Inside a robot's wrist a bevel gear turns a small spur pinion, which drives the last axis. Distances are along the pinion's axis from the bevel gear's cone apex.

- Bevel gear: 6 mm bore, back face at 18 mm, 2 mm cross pin at 11.5 mm.
- Two 6 × 19 × 6 mm ball bearings side by side, from 18 to 30 mm.
- A retaining plate lies from 30 to 32 mm, with a 16 mm hole.
- It meshes with a 56-tooth spur gear, module 1, 20° pressure angle, 8 mm wide from 33 to 41 mm, at 38 mm centre distance.
- Its room is 24 mm across.
- Torque 0.96 N m peak, reversing, up to 6,000 rpm; greased.
- 400 a year.

The centre distance fixes the tooth count: 2×38/1 − 56 = 20 teeth, 22 mm over the tips, which leaves 1 mm to the room's wall.

A separate gear would need its own fixing on a 6 mm shaft, so pinion and shaft are one piece of 16MnCr5. It is turned, reamed for the cross pin and hobbed; then the teeth are case-hardened and the shaft ground. The peak tooth force is 0.96/0.010 = 96 N, about 40 MPa at the root, so hardening is for wear at 6,000 rpm.

Between shaft and teeth is a 9 mm collar, from 30 to 33 mm. It rests on the inner ring, keeps the teeth 1 mm off the retaining plate, and lies below the 17.5 mm root so the hob can run out. Each tooth is 0.06 mm thin for play. The shaft is 5.98 mm, so it slides through both bearings. Retaining compound then fixes their inner rings to it, which would otherwise creep on the turning shaft.

CAD program (CadQuery, mm):

```python
"""J6 pinion."""

import math
import cadquery as cq

spigot_play = 0.02           # off the diameter of a spigot in its H7 seat

j6_module = 1
j6_pinion_teeth = 20
j6_gear_z = 33
j6_gear_width = 8
gear_room_floor = 30
small_bearing = (6, 19, 6)


def tooth_outline(module, teeth, backlash, z):
    """Involute teeth of 20 degrees, one of them on +X."""
    pitch_r, pressure = module * teeth / 2, math.radians(20)
    base_r, tip_r, root_r = pitch_r * math.cos(pressure), pitch_r + module, pitch_r - 1.25 * module
    involute = lambda a: math.tan(a) - a
    half = lambda r: (math.pi * module / 2 - backlash) / (2 * pitch_r) + involute(pressure) - involute(math.acos(min(base_r / r, 1)))
    at = lambda r, a: (r * math.cos(a), r * math.sin(a))
    low, step = base_r, math.tau / teeth
    middle = (low + tip_r) / 2
    outline = cq.Workplane("XY", origin=(0, 0, z)).moveTo(*at(root_r, -half(root_r)))
    for k in range(teeth):
        a = k * step
        outline = (
            outline
            .lineTo(*at(low, a - half(low)))
            .threePointArc(at(middle, a - half(middle)), at(tip_r, a - half(tip_r)))
            .threePointArc(at(tip_r, a), at(tip_r, a + half(tip_r)))
            .threePointArc(at(middle, a + half(middle)), at(low, a + half(low)))
            .lineTo(*at(root_r, a + half(root_r)))
            .threePointArc(at(root_r, a + step / 2), at(root_r, a + step - half(root_r)))
        )
    return outline.close()


def tooth_gaps(module, teeth, backlash, z0, z1):
    teeth_solid = tooth_outline(module, teeth, backlash * module, z0).extrude(z1 - z0)
    return (
        cq.Workplane("XY", origin=(0, 0, z0))
        .circle(module * (teeth + 4) / 2)
        .extrude(z1 - z0)
        .cut(teeth_solid)
    )


j6_backlash = 0.06
mitre_seat = small_bearing[0] - spigot_play
mitre_pin_d = 2
mitre_pin_z = 11.5

j6_pinion_start, j6_pinion_shaft = 7, mitre_seat  # it slides into its bearings
edge = 0.2
shaft_r = j6_pinion_shaft / 2
collar_r = 9 / 2
tip_r = j6_module * (j6_pinion_teeth + 2) / 2
j6_gear_top = j6_gear_z + j6_gear_width

j6_pinion_profile = [
    (0, j6_pinion_start),
    (shaft_r - edge, j6_pinion_start),
    (shaft_r, j6_pinion_start + edge),
    (shaft_r, gear_room_floor),
    (collar_r - edge, gear_room_floor),
    (collar_r, gear_room_floor + edge),
    (collar_r, j6_gear_z),
    (tip_r - edge, j6_gear_z),
    (tip_r, j6_gear_z + edge),
    (tip_r, j6_gear_top - edge),
    (tip_r - edge, j6_gear_top),
    (0, j6_gear_top),
]

cross_hole = (
    cq.Workplane("YZ", origin=(0, 0, mitre_pin_z))
    .circle(mitre_pin_d / 2)
    .extrude(small_bearing[0], both=True)
)

result = (
    cq.Workplane("XZ")
    .polyline(j6_pinion_profile)
    .close()
    .revolve(360, (0, 0, 0), (0, 1, 0))
    .cut(tooth_gaps(j6_module, j6_pinion_teeth, j6_backlash, j6_gear_z, j6_gear_top))
    .cut(cross_hole)
)
```
